This cover is the visible top of a floor robot; it fills a shallow recess in the top shell, gets wiped and leaned on, and is needed 60,000 times a year. In mm from the robot's vertical axis and up from the recess floor, the recess is 214.6 wide and 298.6 long, centred 5 ahead, with sides bowed to radius 900, ends to 149 and corners to 72; a turret collar, 84.8 each way with 26.4 corners and sides bowed to 79.4, rises 10 ahead, and a pill of buttons, 20 × 48, stands 2.6 high, 104 ahead. The floor has a peg, 5 across and 0.6 high, 46 behind, and six pockets, 6.6 across at the top, 6.36 at the bottom and 6.4 deep, whose 2 mm bottoms pass 2.9 × 8 screws from below, at ±40 and 134 ahead, ±90 and 10 ahead, ±30 and 108 behind.

The face has to lie flush with the buttons, so the plate is 2.6 mm thick. I mould it in ABS, which takes a gloss from a polished cavity.

Gaps are 0.3 mm at the recess, 0.4 mm at the collar and 0.25 mm at the buttons. A blind hole of 5.2 mm takes the locating peg, and the bosses, with 0.18 mm round their tips in the pockets, limit any turning. So no gap closes, but the one at the buttons can run from about 0.1 mm on one side to 0.4 mm on the other.

No screw may show, so six bosses, 6 mm across at their tips, reach down to the pocket floors. The 8 mm screws spend 2 mm in the shell and 6 mm in the boss. Each boss is cored 7 mm deep, 0.6 mm into the plate: that keeps the plastic thin behind the gloss, where a solid boss would leave a sink mark, and still leaves 2 mm under the face.

The outer top edge is rounded to 1.6 mm. A field of dots, 0.35 mm deep and smaller toward its border, decorates the face.

The part in FreeCAD (millimetres):

```python
"""Lid. The robot's vertical axis is at x = y = 0, ahead is -y, and the recess floor lies at z = 79.4."""

import FreeCAD as App
import Part
from FreeCAD import Vector
from math import hypot, radians, sqrt, tan

DEEP_DRAFT = 0.6
PILOT = 2.3  # thread-forming screws
BOSS = 6
SIDES = (1, -1)  # left, right
PLAY = 0.25  # running fit of a moulded bore
TOP = 80
LID = dict(half_w=107, half_l=149, side_r=900, end_r=149, corner_r=72)
LID_Y, LID_Z, LID_TOP = -5, 79.4, 82
DOT_PITCH = 6.2
DOT_D = 2.2
DOT_DEPTH = 0.35
TURRET = (0, -10)
TURRET_PLAN = dict(half_w=38, half_l=38, side_r=75, end_r=75, corner_r=22)
COLLAR = 4.5
PILL_Y = -104
PILL_L = 48
PILL_W = 20
LID_SCREWS = [(s * x, y) for x, y in ((40, -134), (90, -10), (30, 108)) for s in SIDES]
LID_BOSS_Z, LID_PEG = 73, (0, 46)


def prism(face, z0, z1):
    """The face, laid at z0 and extruded to z1."""
    return face.translated(Vector(0, 0, z0)).extrude(Vector(0, 0, z1 - z0))


def squircle(half_w, half_l, side_r, end_r, corner_r, grow=0, y=0):
    """Four bowed sides with round corners."""
    # the corner's centre lies where the side and end arcs, set in by corner_r, cross
    a, b = side_r - half_w, end_r - half_l
    p, q = side_r - corner_r, end_r - corner_r
    d = hypot(a, b)
    t = (p * p - q * q + d * d) / (2 * d)
    h = sqrt(p * p - t * t)
    centre = Vector(-a + (t * a + h * b) / d, (h * a - t * b) / d, 0)

    to_side = (centre - Vector(-a, 0, 0)).normalize()
    to_end = (centre - Vector(0, -b, 0)).normalize()
    between = (to_side + to_end).normalize()
    start, middle, end = [centre + way * (corner_r + grow) for way in (to_side, between, to_end)]
    side, top = Vector(half_w + grow, 0, 0), Vector(0, half_l + grow, 0)

    quarters = (
        (1, 1, (start, middle, end, top)),
        (-1, 1, (end, middle, start, side)),
        (-1, -1, (start, middle, end, top)),
        (1, -1, (end, middle, start, side)),
    )
    ring = [Vector(i * v.x, y + j * v.y, 0) for i, j, points in quarters for v in points]
    arcs = [Part.Arc(ring[k], ring[k + 1], ring[(k + 2) % 16]).toShape() for k in range(0, 16, 2)]
    return Part.Face(Part.Wire(arcs))


def lean(high, draft):
    return high * tan(radians(draft))


def boss(at, root, tip):
    high = root - tip
    return Part.makeCone(BOSS / 2, BOSS / 2 + lean(high, DEEP_DRAFT), high, Vector(at[0], at[1], tip))


def pilot(at, mouth, floor):
    """A cored hole for a thread-forming screw, with its lead-in."""
    r, step = PILOT / 2, 0.4
    lead_in = Part.makeCone(r + 0.3, r, step, Vector(at[0], at[1], mouth))
    core = Part.makeCone(r, r - lean(floor - mouth, 0.55), floor - mouth - step, Vector(at[0], at[1], mouth + step))
    return lead_in.fuse(core)


def dimple(point, size):
    """An etched dot, a shallow pyramid sunk into the top."""
    half = 1.4 * size / 2
    pyramid = Part.makeWedge(-half, 0, -half, 0, 0, half, 1.4 * DOT_DEPTH, half, 0, 0)
    pyramid.rotate(Vector(0, 0, 0), Vector(1, 0, 0), -90)
    pyramid.translate(Vector(*point) + Vector(0, 0, 0.4 * DOT_DEPTH))
    return pyramid


def turret_plan(grow=0):
    return squircle(**TURRET_PLAN, grow=grow, y=TURRET[1])


def pill(grow=0):
    reach = (PILL_L - PILL_W) / 2
    r = PILL_W / 2 + grow
    y0, y1 = PILL_Y - reach, PILL_Y + reach
    return Part.Face(Part.Wire([
        Part.LineSegment(Vector(r, y0, 0), Vector(r, y1, 0)).toShape(),
        Part.Arc(Vector(r, y1, 0), Vector(0, y1 + r, 0), Vector(-r, y1, 0)).toShape(),
        Part.LineSegment(Vector(-r, y1, 0), Vector(-r, y0, 0)).toShape(),
        Part.Arc(Vector(-r, y0, 0), Vector(0, y0 - r, 0), Vector(r, y0, 0)).toShape(),
    ]))


def make_lid():
    field = []
    for row in range(-30, 31):
        for column in range(-20 + row % 2, 21, 2):
            x, y = column * DOT_PITCH / sqrt(2), LID_Y + row * DOT_PITCH / sqrt(2)
            out = (abs(x / 92) ** 3 + abs((y - LID_Y) / 130) ** 3) ** (1 / 3)
            if out < 1 and abs(x) ** 3 + abs(y - TURRET[1]) ** 3 > 48 ** 3 and not (abs(x) < 14 and y < PILL_Y + 28):
                field.append(dimple((x, y, LID_TOP), (1 if out < 0.75 else 0.75 if out < 0.88 else 0.5) * DOT_D))

    lid = prism(squircle(**LID, y=LID_Y), LID_Z, LID_TOP)
    lid = lid.makeFillet(1.6, [e for e in lid.Edges if e.CenterOfMass.z > LID_TOP - 0.01])
    lid = lid.fuse([boss(at, LID_Z + 1, LID_BOSS_Z) for at in LID_SCREWS]).removeSplitter()
    lid = lid.cut([
        prism(turret_plan(COLLAR + 0.3), LID_Z, LID_TOP),
        prism(pill(PLAY), LID_Z, LID_TOP),
        *(pilot(at, LID_BOSS_Z, LID_Z + 0.6) for at in LID_SCREWS),
    ])
    peg_hole = Part.makeCylinder(5.2 / 2, TOP + 0.1 - LID_Z, Vector(LID_PEG[0], LID_PEG[1], LID_Z))
    return lid.cut([peg_hole, *field])


result = make_lid()
Part.show(result)
```
